You are designing the upper driving gear of a two-speed film stretcher. It sits on a 17 mm shaft with a 5 mm key, which stands 2 mm out of the shaft and reaches up to z 84; z counts from the gear deck.

Its mate has 38 teeth, module 1.5, 20° pressure angle and 10 mm width, on an axis 63 mm away. An operator pulls the mate up by 24 mm, with the machine standing, until it lies at z 77 to 87. Under the mate, on the same sleeve, sits a larger gear of 66 mm outside diameter. It then reaches z 75 and must turn freely.

Your gear rests on another gear's face at z 51 and is clamped from above at z 87 by a washer. The shaft carries 12 N m at peak and turns at 375 rpm. 200 machines a year.

The centre distance settles the tooth count: 2 × 63 / 1.5 = 84 teeth in all, less 38, gives 46. The rim is 10 mm wide, from z 77 to 87, to match its mate.

Below it a hub fills the space down to z 51. At 30 mm diameter it clears the 66 mm gear by 63 − 33 − 15 = 15 mm. That gear stops 2 mm under the teeth. Hub and rim are one piece, so the key has 33 mm of length and sees about 21 MPa at 12 N m.

The tooth force is 12 / 0.0345 = 348 N, about 58 MPa at the root, so strength isn't the issue. Shifting is: tooth ends knock together. The lower ends are therefore pointed by a V 2.5 mm deep, which lets the mate find its gaps, and the 42CrMo4 is hardened.

It is turned, hobbed, pointed, broached, hardened and ground. The teeth are 0.1 mm thin for backlash.

The model, in build123d:

```python
"""Fixed gear 46."""

import math
from build123d import *

X = Vector(1, 0, 0)
Z = Vector(0, 0, 1)
UP = (Align.CENTER, Align.CENTER, Align.MIN)
CORNER = (Align.MIN,) * 3


def at(x, y, z, axis=Z, across=None):
    """A place whose z points along axis."""
    return Location(Plane((x, y, z), x_dir=across, z_dir=axis))


def polar(r, angle, centre=(0, 0)):
    return centre[0] + r * math.cos(math.radians(angle)), centre[1] + r * math.sin(math.radians(angle))


SHIFT_MODULE = 1.5
FIXED_TEETH = (42, 46)
GEAR_W = 10
BACKLASH = 0.1
SHIFT_TRAVEL = 24
GEAR_HUB = 30
GEAR_BOSS = 2
POINT_DEPTH = 2.5  # the teeth's entering ends are pointed, so that a shift finds its gap
MESH_Z = 41
HIGH_MESH_Z = MESH_Z + GEAR_W + GEAR_BOSS + SHIFT_TRAVEL


def block(x0, x1, y0, y1, z0, z1, mode=Mode.ADD):
    with Locations((min(x0, x1), min(y0, y1), min(z0, z1))):
        Box(abs(x1 - x0), abs(y1 - y0), abs(z1 - z0), align=CORNER, mode=mode)


def rod(place, d, length, mode=Mode.ADD):
    with Locations(place):
        Cylinder(d / 2, length, align=UP, mode=mode)


def outline(plane, points, r=0):
    """A closed outline, its corners rounded."""
    face = Face(Wire.make_polygon([Vector(*p) for p in points]))
    face = face if face.normal_at().Z > 0 else -face
    return plane * (face.fillet_2d(r, face.vertices()) if r else face)


def involute(module, teeth, z):
    """The outline of a 20 degree spur gear, with a tooth on +x."""
    pitch, pressure = module * teeth / 2, math.radians(20)
    base, tip, root = pitch * math.cos(pressure), pitch + module, pitch - 1.25 * module
    low = max(base, root + 0.25 * module)

    def half(r):
        a = math.acos(min(base / r, 1))
        return math.degrees((math.pi * module / 2 - BACKLASH) / (2 * pitch) + math.tan(pressure) - pressure - math.tan(a) + a)
    edges = []
    for k in range(teeth):
        mid, step = 360 * k / teeth, 360 / teeth
        flanks = [[polar(r, mid + s * half(r)) for r in (root, low, (low + tip) / 2, tip)] for s in (-1, 1)]
        for flank in flanks:
            edges += [Edge.make_line(*flank[:2]), Edge.make_three_point_arc(*flank[1:])]
        edges += [Edge.make_line(flanks[0][3], flanks[1][3]), Edge.make_line(flanks[1][0], polar(root, mid + step - half(root)))]
    return Pos(0, 0, z) * Face(Wire(edges))


def across_x(x):
    return Plane.YZ.offset(x)  # sketches in y and z, extruded along +x


def tooth_pointer(module, teeth, face, way):
    """A V along the first tooth gap, in the face that looks this way."""
    root, tip, deep = module * (teeth / 2 - 1.25), module * (teeth / 2 + 1), POINT_DEPTH
    with BuildPart() as vee:
        extrude(outline(across_x(root), [(0, face - way * deep), (deep + 1, face + way), (-deep - 1, face + way)]), amount=tip + 1 - root)
        with Locations(at(root, 0, face - way * deep, way * Z, X)):
            Cone(0, deep + 1, deep + 1, align=UP)
    return Rot(0, 0, 180 / teeth) * vee.part


KEY_17 = (5, 10.8)
module = SHIFT_MODULE
teeth = FIXED_TEETH[1]
z = HIGH_MESH_Z
hub = [(GEAR_HUB, MESH_Z + GEAR_W, HIGH_MESH_Z)]
bore = 17
key = KEY_17
pointed = -1

low = hub[0][1] if hub else z
with BuildPart() as wheel:
    extrude(involute(module, teeth, z), amount=GEAR_W, dir=Z)
    for d, a, b in hub:
        rod(Pos(0, 0, a), d, b - a)
    rod(Pos(0, 0, low), bore, z + GEAR_W - low, Mode.SUBTRACT)
    block(0, key[1], -key[0] / 2, key[0] / 2, low, z + GEAR_W, Mode.SUBTRACT)
    if pointed:
        vee = tooth_pointer(module, teeth, z + GEAR_W * (pointed > 0), pointed)
        with PolarLocations(0, teeth):
            add(vee, mode=Mode.SUBTRACT)

result = wheel.part
```
